One blade of a pair of scissors swings on this screw against a still one, and a hand-turned dial on its end sets how tightly they are clamped. Heights are from the plane between the blades, positive toward the dial.

- Moving blade: 4.00 mm round bore from -0.2 to -1.6, then a 140° cupped seat widening to 6.8 mm. The outer face is at -3, and nothing may stand beyond it.
- A plastic cone washer, 0.6 mm thick along the axis, lies in that seat under the screw's head.
- Still blade: a hole 4.01 × 3.05 mm with 0.7 mm corners, up to 1.5. It must stop the screw turning but let it slide up by 0.4 mm.
- Click plate from 1.84 to 2.24, with a hole 3.6 × 3.1 mm.
- Dial: M3.5 × 0.35, from 2.24 to 5.44. The end of the screw shows, and may reach 7.
- Loads: 156 N across the pivot, up to 39 N along it.
- Oiled daily; wet hair, disinfectant. 3,000 a year.

The moving blade rubs on this screw at every snip, so it is 420, hardened to 45 HRC, with a ground journal of 3.96 mm.

Two flats, 3 mm apart, key it to the still blade and the click plate. They start at -0.4, inside the moving blade, which leaves that blade 1.2 mm of full round to turn on: 156 N / (1.2 × 3.96 mm²) = 33 MPa. Starting there also keeps their ledges clear of the still blade when the dial draws the screw up.

The journal ends at 1.2, inside the still blade, so that its shoulder stays clear of the click plate as the screw rises. Above it the screw is 3.5 mm across for the thread.

The head is 6.6 mm across. Its underside is a cone parallel to the seat, so it loads the washer evenly, and its face is flush at -3. The other end is domed and reaches 5.9.

It is turned from bar, and the flats are milled in a second set-up.

The model, in FreeCAD:

```python
"""Pivot screw."""

from math import asin, cos, radians, sin, tan

import FreeCAD as App
import Part
from FreeCAD import Vector

BLADE_T = 3
BORE_D, BORE_LAND = 4, 1.6
JOURNAL_D, JOURNAL_TOP = 3.96, 1.2  # it ends inside the still blade, so that the dial can draw the screw up
SEAT_ANGLE = 140
HEAD_D = 6.6
WASHER_T = 0.6
PIVOT_THREAD = 3.5
FLATS = 3
FLATS_Z = -0.4  # they end inside the moving blade, so that their ledges stay clear of the still blade
SCREW_TOP, SCREW_DOME, SCREW_CHAMFER = 5.9, 0.2, 0.3
SEAT_SLOPE = tan(radians(90 - SEAT_ANGLE / 2))
THREAD_TOP = SCREW_TOP - SCREW_DOME - SCREW_CHAMFER


def seat_z(d):
    """Depth of the cupped seat below z = 0 at diameter d."""
    return BORE_LAND + (d - BORE_D) / 2 * SEAT_SLOPE


# Coned head, journal, thread and domed end; z = 0 lies between the blades
cone = [(d / 2, -seat_z(d) - WASHER_T) for d in (HEAD_D, JOURNAL_D)]
dome_r = PIVOT_THREAD / 2 - SCREW_CHAMFER
sphere_r = (dome_r**2 + SCREW_DOME**2) / (2 * SCREW_DOME)
half = asin(dome_r / sphere_r) / 2
dome_mid = (sphere_r * sin(half), SCREW_TOP - sphere_r * (1 - cos(half)))
points = [
    Vector(x, 0, z)
    for x, z in [(0, -BLADE_T), (HEAD_D / 2, -BLADE_T), *cone, (JOURNAL_D / 2, JOURNAL_TOP),
                 (PIVOT_THREAD / 2, JOURNAL_TOP), (PIVOT_THREAD / 2, THREAD_TOP),
                 (dome_r, SCREW_TOP - SCREW_DOME)]
]
top = Vector(0, 0, SCREW_TOP)
outline = Part.makePolygon(points).Edges
outline.append(Part.Arc(points[-1], Vector(dome_mid[0], 0, dome_mid[1]), top).toShape())
outline.append(Part.LineSegment(top, points[0]).toShape())
screw = Part.Face(Part.Wire(outline)).revolve(Vector(0, 0, 0), Vector(0, 0, 1), 360)

# Flats
flats = [
    Part.makeBox(HEAD_D, HEAD_D, SCREW_TOP - FLATS_Z, Vector(-HEAD_D / 2, y, FLATS_Z))
    for y in (FLATS / 2, -FLATS / 2 - HEAD_D)
]

result = screw.cut(flats).removeSplitter()
Part.show(result)
```
